This is the lowest deck of a camera quadcopter, and everything else stands on it. Positions are in mm from the centre between the four motors, with y toward the tail.

- Four arm roots lie on top, held by M3 screws from below at (±10.3, ±41) and (±18.7, ±30.3).
- Each arm brings 25 N of upward thrust, acting about 110 mm outside the plate.
- M3 posts stand at (±16, −82) and (±12.5, 91.5).
- A video transmitter on a 30.5 mm square of M3 screws is centred at (0, 65).
- Four board screws above, on a 30.5 mm square centred at (0, −5), must be reachable by hex key from below.
- Two camera side plates, 2.5 mm sheet with inner faces 19 mm apart, have tabs 10 mm long from y = −86 to −76. They must sit without play lengthwise.
- The camera, transmitter and speed controller (centred at y = −5) need air.
- Bare solder joints lie close above.
- 10,000 a year.

Twenty M3 positions and two tab slots in one flat piece call for sheet routed in a single setup. Phenolic laminate insulates under the solder joints and is cheap. It is 3 mm thick, because the inner ends of the roots bear down on it when the motors pull up.

The outline is 187 mm long and swells to about 54 mm beside the arm roots, where the load enters. All round holes are 3.2 mm, including the four that pass a hex key and four more in the side lobes.

The tab slots are 9.96 mm long for a 10 mm tab, a light press. They are 2.8 mm wide, so sheet thickness may vary. Reliefs of 1.1 mm radius let a round cutter leave square ends. An 18 × 36 mm slot feeds air to the speed controller, and a pair of windows each serves the camera and the transmitter.

CAD program (CadQuery, mm):

```python
"""Bottom plate."""

import cadquery as cq

SIDES = (1, -1)
M3_CLEAR = 3.2
BOTTOM_T = 3
CHEEK_T = 2.5
CORNER_R, WINDOW_R = 1.5, 1.1
NOSE_POST, TAIL_POST = (16, -82), (12.5, 91.5)
ROOT_A, ROOT_B = (10.3, 41), (18.7, 30.3)  # the two screws of a rear arm; a front arm is its mirror image
LONG_POSTS = [(s * x, y) for x, y in (NOSE_POST, TAIL_POST) for s in SIDES]
SHORT_POSTS = [(s * x, e * y) for (x, y), e in ((ROOT_A, -1), (ROOT_B, 1)) for s in SIDES]
PRESS_NUTS = [(x, -y) for x, y in SHORT_POSTS]
BOTTOM_OUTLINE = [(17, -90.5), (20.5, -84), (20, -78), (17, -74), (18, -57), (22.5, -43), (27, -28), (25, -22), (18.5, -17), (18.5, 17), (26.5, 22), (24, 34), (19.5, 46), (19.5, 54), (15.5, 61), (15.5, 71), (21, 78), (16.5, 96.5)]
BOTTOM_WINDOWS = [[(2, -75), (11, -71), (12, -53), (2, -48)], [(2, 50), (10, 54), (10, 76), (2, 81)]]  # air for the camera and the transmitter
LOBE_HOLE = (22.5, 25.5)
VENT_W, VENT_L = 18, 36  # under the speed controller
CAM_W = 19
CAM_Y = -89
FOOT_TAB = (3, 13, 2.8)
TAB_PRESS = 0.04
TAB_PLAY = 0.3
STACK_PITCH, STACK_Y, VTX_Y = 30.5, -5, 65


def square_of(y):
    """The four holes of a 30.5 mm board pattern centred at y."""
    return [(s * STACK_PITCH / 2, y + e * STACK_PITCH / 2) for e in (-1, 1) for s in SIDES]


def whole(half):
    """A half outline with its mirror image."""
    return half + [(-x, y) for x, y in reversed(half) if x]


def both(windows):
    return [[(s * x, y) for x, y in window] for window in windows for s in SIDES]


def rounded(corners, radius):
    """A polygon with all its corners rounded, as thick as the plate."""
    return cq.Workplane("XY").polyline(corners).close().extrude(BOTTOM_T).edges("|Z").fillet(radius)


LOBE_HOLES = [(s * LOBE_HOLE[0], e * LOBE_HOLE[1]) for e in SIDES for s in SIDES]
KEY_HOLES = square_of(STACK_Y)  # a hex key reaches the stack screws through them
BOTTOM_HOLES = LONG_POSTS + SHORT_POSTS + PRESS_NUTS + square_of(VTX_Y) + LOBE_HOLES + KEY_HOLES


def tab_slots(tab):
    """The slots that take one tab of each camera plate: square ends, with the cutter's reliefs in their sides."""
    width, length = CHEEK_T + TAB_PLAY, tab[1] - tab[0] - TAB_PRESS
    x, y, r = width / 2, length / 2, WINDOW_R
    slot = (
        cq.Workplane("XY", origin=((CAM_W + CHEEK_T) / 2, CAM_Y + (tab[0] + tab[1]) / 2, 0))
        .moveTo(x, y)
        .threePointArc((x + r, y - r), (x, y - 2 * r))
        .lineTo(x, -y + 2 * r)
        .threePointArc((x + r, -y + r), (x, -y))
        .lineTo(-x, -y)
        .threePointArc((-x - r, -y + r), (-x, -y + 2 * r))
        .lineTo(-x, y - 2 * r)
        .threePointArc((-x - r, y - r), (-x, y))
        .close()
        .extrude(BOTTOM_T)
    )
    return slot, slot.mirror("YZ", (0, 0, 0))


plate = rounded(whole(BOTTOM_OUTLINE), CORNER_R)
for window in both(BOTTOM_WINDOWS):
    plate = plate.cut(rounded(window, CORNER_R))
for slot in tab_slots(FOOT_TAB):
    plate = plate.cut(slot)

holes = cq.Workplane("XY").pushPoints(BOTTOM_HOLES).circle(M3_CLEAR / 2).extrude(BOTTOM_T)
stack_vent = cq.Workplane("XY").center(0, STACK_Y).slot2D(VENT_L, VENT_W, 90).extrude(BOTTOM_T)

result = plate.cut(holes).cut(stack_vent)
```
